The servo keel of an animatronic head stands on two identical cross members between the frame's rails. Please design that member.

Datum: its centre, x to the head's left, y backward. The rails' inner faces are 51 mm apart and it is soldered between them. The keel's foot, 4.7 mm wide, rests on top and is held by an M2 screw from below at x = -6, y = 0. At the front position two upright lugs, 1.5 mm thick, straddle the member at x = ±19.45; the root of each lug's fork lies 1.25 mm ahead of the centre line, and the fork's slot is 1.7 mm high.

A knock on the face can twist the keel sideways with 0.3 N m at each member. A circuit board's solder tails start 3.6 mm below the underside. Forty a year.

A flat strip does it: 51 x 5.5 mm, laser-cut from 1.5 mm mild steel. The thickness leaves 0.1 mm for solder on each side in the lugs' slots, and 5.5 mm supports the whole width of the foot.

The twist is the sizing case. Half of 0.3 N m bends the strip on either side of the foot. Across the screw hole 3.4 mm of width remains, so the stress is 150 / (3.4 x 1.5² / 6) = 118 MPa, half of the steel's yield.

Two notches 1.6 mm wide and 1.5 mm deep in the front edge let strip and lugs be halved into each other. The lugs then stand at the right place and upright before any solder flows. The rear strip doesn't need the notches, but keeping both alike saves a second drawing.

The 2.1 mm screw hole is left out of the laser cut and drilled in the soldered frame, so heat distortion can't shift the keel.

CAD program (FreeCAD, mm):

```python
"""Cross strip, about the middle of its underside; z is up."""

import FreeCAD as App
import Part
from FreeCAD import Vector

THICK = 1.5
M2_CLOSE = 2.1
RAIL = 5
RAIL_X = 28
STRIP_W = 5.5
LUG_NOTCH = 1.5  # lugs and strip are halved into each other
FOOT_X = -6
HUB_X, HUB_L = 12.7, 5.8
LUG_X = HUB_X + HUB_L + 0.2
SIDES = (1, -1)

length = 2 * RAIL_X - RAIL
strip = Part.makeBox(length, STRIP_W, THICK, Vector(-length / 2, -STRIP_W / 2, 0))

notch_w = THICK + 0.1
for s in SIDES:
    x = s * (LUG_X + THICK / 2)
    # the notch cutter runs past the strip's edge, top and underside
    notch = Part.makeBox(notch_w, LUG_NOTCH + 1, THICK + 2, Vector(x - notch_w / 2, -STRIP_W / 2 - 1, -1))
    strip = strip.cut(notch)

strip = strip.cut(Part.makeCylinder(M2_CLOSE / 2, THICK + 2, Vector(FOOT_X, 0, -1)))

result = strip
Part.show(result)
```
